A cross plate in a mobility robot's base holds the fixed end of a ball screw and the servo that drives it by belt. Take the screw's axis as datum. The screw's support unit has a 36 mm body and four M4 screws on a 44 mm circle. The servo's axis lies 74.3 mm to the right and 10 mm lower; it has a 50 mm pilot and four M5 threads on a 70 mm circle, and must shift 0.75 mm either way to tension the belt. Both units sit on the rear face, and their pulleys run 1 mm off the front face. Side plates stand 116.1 mm to each side, and a deck with the seat's rails lies 24 mm above. The screw pushes with up to 1,200 N and must run parallel to the rails. Five a year.

Screw and rails must line up, so one milled plate carries the bores and all its locating holes. It is 12.7 mm 6061, 232.2 mm wide and 74 mm high.

If the plate only rested on its ends, 1,200 N in the middle would give 1,200 × 232 / 4 = 70 Nm. Beside the 36 mm bore 38 mm of height is left, so the stress is about 68 MPa against a yield of 276 MPa.

- The servo's bore is 51.5 mm and its screw holes 6.5 mm, which gives the shift for the belt.
- The servo's screw heads are sunk 5.5 mm into the front, clear of the belt and its guard.
- Two 5 mm dowels in the top edge set the plate to the deck, and one in each end sets it to the side plates.
- Two M6 threads in each end take the clamping load.
- Two M4 threads hold a belt guard.

The part in CadQuery (millimetres):

```python
"""Bulkhead. x runs to the robot's right and y up from the ground, with the screw's axis at (0, 356); z = 0 is its front."""

import math
import cadquery as cq

PITCH = {3: 0.5, 4: 0.7, 5: 0.8, 6: 1, 8: 1.25, 10: 1.5, 12: 1.75, 16: 2}
TAP_DRILL = {3: 2.5, 4: 3.3, 5: 4.2, 6: 5, 8: 6.8, 10: 8.5, 12: 10.2}
PRESS = 0.03
DOWEL = 5
DOWEL_LENGTH = 16
DOWEL_DRILL = 4.8
HALF_INCH = 12.7
SET_PLAY = 1.5
PLATE_W = 132
PLATE_T = 15.88
INNER_W = PLATE_W - PLATE_T
FRAME_TOP = 380
BULKHEAD_SCREWS = (333, 359)
BULKHEAD_DOWEL = 346
DECK_DOWELS = (-95, 32)
SCREW_Z = 356
SUPPORT_PILOT = 36
SUPPORT_PCD = 44
SERVO_Z, SERVO_SPAN, SERVO_PILOT, SERVO_PCD = 346, 75, 50, 70  # 60 mm servo flange
SERVO_SINK = (10.5, 5.5)
SERVO_Y = math.sqrt(SERVO_SPAN ** 2 - (SCREW_Z - SERVO_Z) ** 2)
BULKHEAD_BOTTOM, GUARD_SCREWS = 306, [(-34, SCREW_Z), (28, 318)]


def polar(r, angle, about=(0, 0)):
    return about[0] + r * math.cos(math.radians(angle)), about[1] + r * math.sin(math.radians(angle))


def holes(body, face, spots, d, depth):
    return body.copyWorkplane(cq.Workplane(face)).pushPoints(spots).hole(d, depth)


def tapped(body, face, spots, m, depth):
    """Blind threads, drilled three pitches deeper."""
    body = holes(body, face, spots, m, depth)
    return holes(body, face, spots, TAP_DRILL[m], depth + 3 * PITCH[m])


def dowel_holes(body, face, spots):
    """Blind and reamed, for half a dowel, which is pressed in."""
    depth = DOWEL_LENGTH / 2 + 1
    body = holes(body, face, spots, DOWEL - PRESS, depth)
    tip = cq.Solid.makeCone(DOWEL_DRILL / 2, 0, 0.3 * DOWEL_DRILL, cq.Vector(0, 0, -depth), cq.Vector(0, 0, -1))
    return body.copyWorkplane(cq.Workplane(face)).pushPoints(spots).cutEach(lambda loc: tip.moved(loc), True)


def servo_spots():
    return [polar(SERVO_PCD / 2, 45 + 90 * k, (SERVO_Y, SERVO_Z)) for k in range(4)]


part = (
    cq.Workplane("XY")
    .box(2 * INNER_W, FRAME_TOP - BULKHEAD_BOTTOM, HALF_INCH, centered=(True, False, False))
    .translate((0, BULKHEAD_BOTTOM, 0))
    .pushPoints([(0, SCREW_Z)])
    .circle(SUPPORT_PILOT / 2)
    .cutThruAll()
    .pushPoints([(SERVO_Y, SERVO_Z)])
    .circle((SERVO_PILOT + SET_PLAY) / 2)
    .cutThruAll()
    .pushPoints([polar(SUPPORT_PCD / 2, 45 + 90 * k, (0, SCREW_Z)) for k in range(4)] + GUARD_SCREWS)
    .circle(4 / 2)
    .cutThruAll()
    .pushPoints(servo_spots())
    .circle((5 + SET_PLAY) / 2)
    .cutThruAll()
    .pushPoints(servo_spots())
    .circle(SERVO_SINK[0] / 2)
    .cutBlind(SERVO_SINK[1])
)

top_edge = cq.Plane(origin=(0, FRAME_TOP, HALF_INCH / 2), xDir=(1, 0, 0), normal=(0, 1, 0))
part = dowel_holes(part, top_edge, [(y, 0) for y in DECK_DOWELS])
for s in (-1, 1):
    end = cq.Plane(origin=(s * INNER_W, 0, HALF_INCH / 2), xDir=(0, 1, 0), normal=(s, 0, 0))
    part = tapped(part, end, [(z, 0) for z in BULKHEAD_SCREWS], 6, 11)
    part = dowel_holes(part, end, [(BULKHEAD_DOWEL, 0)])

result = part
```
